This part sits between reducer and motor in the robot's shoulder joints. It holds the rotor's front bearing, the brake and a shaft seal. The reducer's rear face is z = 0, and the motor lies toward minus z.

- Reducer: 82 mm flange, recess 58 mm wide and 2 mm deep, nine M3 screws on a 74 mm circle (six at 60° steps from 30°, three at 120° steps from 0°).
- Motor housing: front face at z = −5, bore 50 mm.
- Bearing 20 × 32 × 7 mm, from z = −3.5 to −10.5. It is the rotor's fixed bearing.
- Seal 28 × 35 × 4 mm, keeping the reducer's grease from the brake. The shaft's 28 mm collar turns in it.
- Brake: flange at z = −10.5, three M2.5 screws on 41 mm, 0.3 N m.

The joint's 37 N m passes through the clamped flanges. It runs at up to 65 °C. We need 200 a year.

Everything here is concentric, so it is turned from 6061-T6 bar, and its holes are drilled in a jig.

A 5 mm flange of 82 mm lies between reducer and housing. A spigot of 57.96 mm, 1.5 mm high, centres it in the reducer's recess, and one of 49.96 mm in the housing's bore.

The fixed bearing must stay tight when warm. Aluminium outgrows steel by 32 × 0.0000115 × 45 = 0.017 mm at 65 °C, and the seat is bored to 31.98 mm, the middle of N7 (31.967 to 31.992 mm). That 0.02 mm of interference covers the growth only for a ring of full 32 mm. Rings run down to 31.989 mm, and in the widest seat such a ring is 0.003 mm loose when cold and 0.020 mm at 65 °C. The fit alone doesn't hold it, so the outer ring must also be bonded in with retaining compound, kept clear of the balls. A lip 1 mm thick separates bearing and seal. Its 29 mm bore clears the shaft's collar by 0.5 mm all round.

The seal's bore opens toward the reducer. The brake's M2.5 threads are blind, 6 mm deep, so that no grease creeps through them. Nine 3.4 mm holes pass the flange screws, whose clamping carries the joint's torque by friction.

The part in CadQuery (millimetres):

```python
"""Large seat."""

import cadquery as cq

LARGE = dict(flange=82, pcd=74, output=54)
SEAT_T = 5
SEAT_BACK = -10.5
SEAT_LIP = 1.5
SEAT_LIP_D = 29
STATOR_D = 50
SHAFT_FLANGE = 28
BRAKE_PCD = 41
BRAKE_THREAD = 6
SHAFT_SEAL = (SHAFT_FLANGE, 35, 4)
FIT = 0.04  # play of a pilot or a bonded seat
TIGHT = 0.02  # interference of an outer ring in its aluminium seat, N7
BEARINGS = {"6804": (20, 32, 7, 23.8)}  # ISO 15
FRONT_BEARING = SEAT_BACK + BEARINGS["6804"][2]
PITCH = {2.5: 0.45}
TAP_DRILL = {2.5: 2.05}
CLEAR = {3: 3.4}


def spun(section):
    """A solid of revolution about z, from (diameter, z) corners."""
    return cq.Workplane("XZ").polyline([(d / 2, z) for d, z in section]).close().revolve(360, (0, 0), (0, 1))


def tapped(d, depth):
    """A blind thread up from the origin, with the tap drill three pitches deeper."""
    core, floor = TAP_DRILL[d], depth + 3 * PITCH[d]
    return spun([(0, 0), (d, 0), (d, depth), (core, depth), (core, floor), (0, floor + 0.3 * core)])


def seat_section(size):
    spigot, bearing, (_, seal, width) = size["output"] + 4 - FIT, BEARINGS["6804"][1] - TIGHT, SHAFT_SEAL
    return [(seal, SEAT_LIP), (spigot, SEAT_LIP), (spigot, 0), (size["flange"], 0), (size["flange"], -SEAT_T),
            (STATOR_D - FIT, -SEAT_T), (STATOR_D - FIT, SEAT_BACK), (bearing, SEAT_BACK), (bearing, FRONT_BEARING),
            (SEAT_LIP_D, FRONT_BEARING), (SEAT_LIP_D, SEAT_LIP - width), (seal, SEAT_LIP - width)]


size = LARGE

# turned body, with the end faces and the flange rim chamfered
seat = (
    spun(seat_section(size))
    .faces("<Z or >Z").edges().chamfer(0.4)
    .edges(cq.selectors.RadiusNthSelector(-1)).chamfer(0.4)
)

# flange screw holes
seat = (
    seat.copyWorkplane(cq.Workplane("XY"))
    .polarArray(size["pcd"] / 2, 30, 360, 6).hole(CLEAR[3])
    .copyWorkplane(cq.Workplane("XY"))
    .polarArray(size["pcd"] / 2, 0, 360, 3).hole(CLEAR[3])
)

# brake threads in the back
thread = tapped(2.5, BRAKE_THREAD).val()
threads = (
    cq.Workplane("XY", origin=(0, 0, SEAT_BACK))
    .polarArray(BRAKE_PCD / 2, 0, 360, 3)
    .eachpoint(lambda loc: thread.moved(loc), True)
)

result = seat.cut(threads)
```
